Design the 120 V winding of a 50 VA, 50 Hz transformer. It carries 0.5 A and sits on a nylon tube of 32 mm in x by 28.2 mm in y, with 2 mm corners and 1 mm fillets at its flanges, which stand 33.6 mm apart. The core leg inside has 615 mm² of steel and may reach 1.4 T. On the two y sides the core's windows leave this winding at most 5 mm of build; the x sides are free. Current density should stay under 3.5 A/mm². Output is 50,000 units a year.

The flux limit sets the turns: 120 / (4.44 × 50 × 0.000615 × 1.4) = 628, taken as 630, or ten layers of 63. Enamelled copper of 0.45 mm has 0.159 mm², which gives 3.1 A/mm². Over its enamel the wire is at most 0.491 mm, so a layer, with one more width for the wire's pitch, takes 31.4 of the 33.6 mm between flanges.

It is layer wound directly on the tube. In the windows the layers nest, and the build is held to 4.75 mm. Square-stacked layers would take 4.91 mm, so winding tension matters there.

On the free sides the wires cross instead of nesting and the coil bows out. The build there is 6.3 mm, and the finished outline is 44.6 x 37.7 mm with 7 mm corners. The inner edges follow the tube's fillets.

The part in FreeCAD (millimetres):

```python
"""Primary."""

import FreeCAD as App
import Part
from FreeCAD import Vector

TUBE = (32, 28.2, 2)  # length in x, width in y, corner radius
TUBE_FILLET = 1
COIL_HEIGHT = 33.6
PRIMARY = (44.6, 37.7, 7)


def drum(outline, height):
    """The room inside an outline, about the coil's middle."""
    length, width, radius = outline
    room = Part.makeBox(length, width, height, Vector(-length / 2, -width / 2, -height / 2))
    corners = [edge for edge in room.Edges if abs(edge.CenterOfMass.z) < 1e-4]
    return room.makeFillet(radius, corners)


primary = drum(PRIMARY, COIL_HEIGHT).cut(drum(TUBE, COIL_HEIGHT))

# the tube's rims at both ends
rims = [
    edge
    for edge in primary.Edges
    if abs(abs(edge.CenterOfMass.z) - COIL_HEIGHT / 2) < 1e-4
    and abs(edge.CenterOfMass.x) < TUBE[0] / 2 + 1e-4
    and abs(edge.CenterOfMass.y) < TUBE[1] / 2 + 1e-4
]
primary = primary.makeFillet(TUBE_FILLET, rims)

result = primary
Part.show(result)
```
